Five ribbon spools on a printer's unwind reel sit on this overhung part and have to slide off toward the operator. Measured forward from the face of its bracket, ball bearings 25 × 47 × 12 mm with 32 mm inner rings lie at 0 to 12 and 78 to 90 mm, with a spacer between them, all fitted from behind, and a stack of discs and spool cores bored 30 mm for an 8 mm key lies at 124.5 to 282.5 mm between two 30 mm long collars; behind the bracket a brake disc of 25 mm bore, also for an 8 mm key, lies at −12.5 to −28.5 mm, followed by a spring 5.4 mm long and 27 mm in bore, a 3 mm washer and an M8 lock nut 9.5 mm high. Full rolls load it with 100 N at 203.5 mm, the brake holds 0.96 N·m, and 60 are needed a year.

Parts go on from both ends, so the spindle is thickest in front and steps down toward the back. It is turned from C45 bar, 436 mm long, and ground where the bearings sit.

The front is a plain 30 mm, with no shoulder to stop a spool. Where it meets the 25 mm journal, a step of 2.5 mm stops the front bearing. There the load makes 100 N × 113.5 mm / 1534 mm³ = 7 MPa, so the bores of the neighbours set the diameters, not strength.

Only the two seats measure 25.006 mm; the rest of the journal is 24.96 mm, so bearings and brake disc slide along it. The journal ends 2 mm behind the disc. It carries the disc fully, yet stops 3.4 mm short of the washer, so the nut on the M8 end always loads the spring.

Both keyways are 4 mm deep and on the same side: 158 mm long for the whole stack, 14 mm for the brake disc.

CAD program (build123d, mm):

```python
"""Unwind spindle."""

from math import radians, sin, tan
from build123d import *

UP = (0, 0, 1)
RIGHT = (1, 0, 0)
BACK = (0, 1, 0)
PLATE = 9.53
ARM_T = 19.05
PITCH = {3: 0.5, 4: 0.7, 5: 0.8, 6: 1, 8: 1.25, 10: 1.5, 12: 1.75, 16: 2, 20: 2.5}
BEARING = {6802: (15, 17.9, 24, 5), 6002: (15, 20.4, 32, 9), 6004: (20, 27, 42, 12), 6005: (25, 32, 47, 12)}  # bore, inner ring, outside, width
SHAFT_FIT = 0.006
REEL_BEARING = 6005
BEARING_W = {number: sizes[3] for number, sizes in BEARING.items()}
KEY_W = 8
KEY_IN_SHAFT = 4
PULLEY_W = 19
LANES = 5
LANE_PITCH = 31
LANE_Y = -213
SPINDLE_D = 30
SPINDLE_END_Y = -398
HOUSING_L = 90
JOURNAL_D = BEARING[REEL_BEARING][0]
HOUSING_SEATS = (0, HOUSING_L - BEARING_W[REEL_BEARING])
SPINDLE_TAIL_D = JOURNAL_D - 0.04
DISC_T = 3
REEL_KEY_L = LANES * LANE_PITCH + DISC_T
FRICTION_T = 3
PRESSURE_DISC_T = 16
BRAKE_Z, CLUTCH_Z = -PLATE - FRICTION_T, -ARM_T - 5 - 2 * FRICTION_T - PULLEY_W
SPINDLE_THREADS = {name: (m, z - PRESSURE_DISC_T - tip, z - PRESSURE_DISC_T - shoulder)  # size, tip, shoulder
                   for name, z, m, tip, shoulder in (("Unwind spindle", BRAKE_Z, 8, 19, 2), ("Rewind spindle", CLUTCH_Z, 20, 58, 16))}
CUT = Mode.SUBTRACT


def across(axis, level):
    """The sketch plane square to an axis. Its coordinates are (y, z) for X, (x, z) for Y and (x, y) for Z."""
    return {"X": Plane.YZ.offset(level), "Y": Plane.XZ.offset(-level), "Z": Plane.XY.offset(level)}[axis]


def outline(corners):
    """A face from corners (u, v), or (u, v, radius) where the corner is rounded."""
    points, runs = [Vector(c[0], c[1]) for c in corners], []
    for k, (p, corner) in enumerate(zip(points, corners)):
        if len(corner) < 3 or not corner[2]:
            runs.append([p])
            continue
        a, b = (points[k - 1] - p).normalized(), (points[(k + 1) % len(points)] - p).normalized()
        half, r = radians(a.get_angle(b)) / 2, corner[2]
        runs.append([p + a * (r / tan(half)), p + (a + b).normalized() * (r / sin(half) - r), p + b * (r / tan(half))])
    edges = []
    for run, following in zip(runs, runs[1:] + runs[:1]):
        if len(run) == 3:
            edges.append(Edge.make_three_point_arc(*run))
        if (following[0] - run[-1]).length > 1e-6:
            edges.append(Edge.make_line(run[-1], following[0]))
    return Face(Wire(edges))


def rect(u0, u1, v0, v1, r=0):
    return [(u0, v0, r), (u1, v0, r), (u1, v1, r), (u0, v1, r)]


def centred(w, h, r=0, u=0, v=0):
    return rect(u - w / 2, u + w / 2, v - h / 2, v + h / 2, r)


def pad(axis, a, b, *outlines, mode=Mode.ADD):
    """Sketches the outlines and extrudes them from a to b along the axis."""
    with BuildSketch(across(axis, min(a, b))) as sketch:
        add([outline(corners) for corners in outlines])
    extrude(sketch.sketch, abs(b - a), dir={"X": RIGHT, "Y": BACK, "Z": UP}[axis], mode=mode)


def pocket(axis, a, b, *outlines):
    pad(axis, a, b, *outlines, mode=CUT)


def turn(profile, mode=Mode.ADD):
    """Revolves a profile of (radius, z) corners about Z."""
    with BuildSketch(Plane.XZ) as sketch:
        add(outline(profile))
    revolve(sketch.sketch, Axis.Z, mode=mode)


def shaft(*steps, bore=0, edge=0.5):
    """A turned piece from steps (diameter, from, to), with both ends chamfered."""
    rim = [p for d, a, b in steps for p in ((d / 2, a), (d / 2, b))]
    (r0, z0), (r1, z1) = rim[0], rim[-1]
    if edge:
        rim = [(r0 - edge, z0), (r0, z0 + edge), *rim[1:-1], (r1, z1 - edge), (r1 - edge, z1)]
    turn([(bore / 2, z0), *rim, (bore / 2, z1)])


def threaded(m, tip, shoulder):
    """The steps of a thread and of its relief, two pitches wide, at the shoulder."""
    root, wide = round(m - 1.5 * PITCH[m], 1), 2 * PITCH[m]
    if tip < shoulder:
        return (m, tip, shoulder - wide), (root, shoulder - wide, shoulder)
    return (root, shoulder, shoulder + wide), (m, shoulder + wide, tip)


def spindle(face_y, key_zs, m, tip, shoulder):
    r, seat, wide, (rear, front) = JOURNAL_D / 2, JOURNAL_D + SHAFT_FIT, BEARING_W[REEL_BEARING], HOUSING_SEATS
    shaft(*threaded(m, tip, shoulder), (SPINDLE_TAIL_D, shoulder, rear), (seat, rear, rear + wide), (SPINDLE_TAIL_D, rear + wide, front), (seat, front, HOUSING_L),
          (SPINDLE_D, HOUSING_L, face_y - SPINDLE_END_Y), edge=m / 10)  # seats 6005
    pocket("Y", r - KEY_IN_SHAFT, r + 1, *[centred(KEY_W, 14, KEY_W / 2, 0, z) for z in key_zs])  # keyed shaft 25
    pocket("Y", SPINDLE_D / 2 - KEY_IN_SHAFT, SPINDLE_D / 2, centred(KEY_W, REEL_KEY_L, KEY_W / 2, 0, face_y - LANE_Y))  # keyed shaft 30


with BuildPart() as p:
    spindle(-PLATE, [BRAKE_Z - PRESSURE_DISC_T / 2], *SPINDLE_THREADS["Unwind spindle"])

result = p.part
```
